Behind the rear bearing of a gripper's spindle, one part must clamp the whole stack of bearing rings, spacers and pulley. Measure from the bearing's rear face.

- The spindle has an M20 x 1 thread and ends 4.2 mm behind that face. A sliding rod's flange stops against the spindle's end, so nothing may stand beyond it.
- The bearing's inner ring is 20 mm inside and about 23.8 mm outside. Shield and outer ring, just beyond, stand still while this part turns.
- A fixed wave spring surrounds it, 26.5 mm inside.
- Load: 336 N along the axis when the rod strikes its stop, besides the clamping force; the head reverses often at up to 1.5 N m.
- It is tightened from behind, with the spindle on the bench.
- Yearly need: 500.

The room is a ring 4.2 mm long inside a 26.5 mm spring. A nut of 25.5 mm by 4 mm leaves 0.5 mm all round and 0.2 mm to the rod's stop.

At that diameter its face would rub on the bearing's shield. So a nose, 23 mm across and 0.4 mm high, touches the inner ring alone.

It is tightened from behind, so four slots in the rear face, 3 mm wide and 2 mm deep, take a castle socket. They start 11.2 mm from the axis and leave 1.2 mm outside the thread's 20 mm diameter.

It is turned from free-cutting steel, nose and thread in one chucking so that the nose clamps square. The slots are then milled and the nut is blackened. Threadlocker holds it against the reversals.

The part in build123d (millimetres):

```python
"""Locknut."""

from build123d import *

MAIN_BEARING = (20, 32, 7)  # 6804
SPINDLE_SHOULDER_D = 23
LOCKNUT_D, LOCKNUT_T, NOSE_T, LOCKNUT_SLOT, LOCKNUT_SLOT_R, LOCKNUT_SLOT_DEPTH = 25.5, 4, 0.4, 3, 11.2, 2


def turned(*points):
    """A solid of revolution about Z, from (diameter, z) corners."""
    with BuildPart() as part:
        with BuildSketch(Plane.XZ):
            Polygon(*[(d / 2, z) for d, z in points], align=None)
        revolve(axis=Axis.Z)
    return part.part


def nosed_nut(thread, nose, outside, thickness):
    """A round nut whose nose bears on a bearing's inner ring only."""
    return turned((thread, 0), (nose, 0), (nose, NOSE_T), (outside, NOSE_T), (outside, thickness), (thread, thickness))


with BuildPart() as part:
    add(nosed_nut(MAIN_BEARING[0], SPINDLE_SHOULDER_D, LOCKNUT_D, LOCKNUT_T))
    with BuildSketch(Plane.XY.offset(LOCKNUT_T)):
        with PolarLocations(LOCKNUT_SLOT_R + LOCKNUT_SLOT, 4):
            SlotOverall(2 * LOCKNUT_SLOT, LOCKNUT_SLOT)
    extrude(amount=-LOCKNUT_SLOT_DEPTH, mode=Mode.SUBTRACT)

result = part.part
```
